This ring closes the magnetic circuit behind the rotating magnets of a small outrunner motor. Heights are from the motor's mounting face.

Fourteen magnets are bonded inside it, alternating north and south. Each spans 19 degrees, from z = 7 to 19, with its back at 25.34 mm diameter. Each drives about 0.8 T through its back, and half of that flux goes each way round the ring. An aluminium cap's 25.37 mm spigot enters from above and is bonded; its flange stops at z = 20.5. The fixed base ends at z = 4.8 and must not rub. Keep the outside under 30 mm.

The rotor is balanced with putty, which needs a place near the open end. It spins at up to 16,500 rpm in open air. Volume is 2,000 a year.

Flux decides the wall. A magnet's back is about 4.2 mm round the arc, so 2.1 mm of it feeds each side. With a 1.1 mm wall the steel carries 0.8 x 2.1 / 1.1 = 1.5 T, which mild steel takes without saturating. At 0.8 mm it would be 2.1 T. So the ring is S235, turned to 27.6 mm outside and 25.4 mm inside, and painted against rust.

The bore leaves 0.03 mm of glue behind each magnet. The ring runs from z = 5.5 to 20.5, which is 1.5 mm past the magnets at both ends. At the bottom that rim holds the balancing putty and clears the base by 0.7 mm. At the top it seats the cap's flange, and a 0.3 mm chamfer in the bore leads the spigot in.

The model, in CadQuery:

```python
"""Flux ring."""

import cadquery as cq

BELL_D = 27.6
RING_Z, RING_H = 5.5, 15
RING_BORE = 25.4  # the ring's wall carries the flux from magnet to magnet

r, bore = BELL_D / 2, RING_BORE / 2

# A half section (radius, height) to revolve about z.
result = (
    cq.Workplane("XZ")
    .polyline([
        (bore, RING_Z),
        (r, RING_Z),
        (r, RING_Z + RING_H),
        (bore + 0.3, RING_Z + RING_H),
        (bore, RING_Z + RING_H - 0.3),
    ])
    .close()
    .revolve(360, (0, 0, 0), (0, 1, 0))
)
```
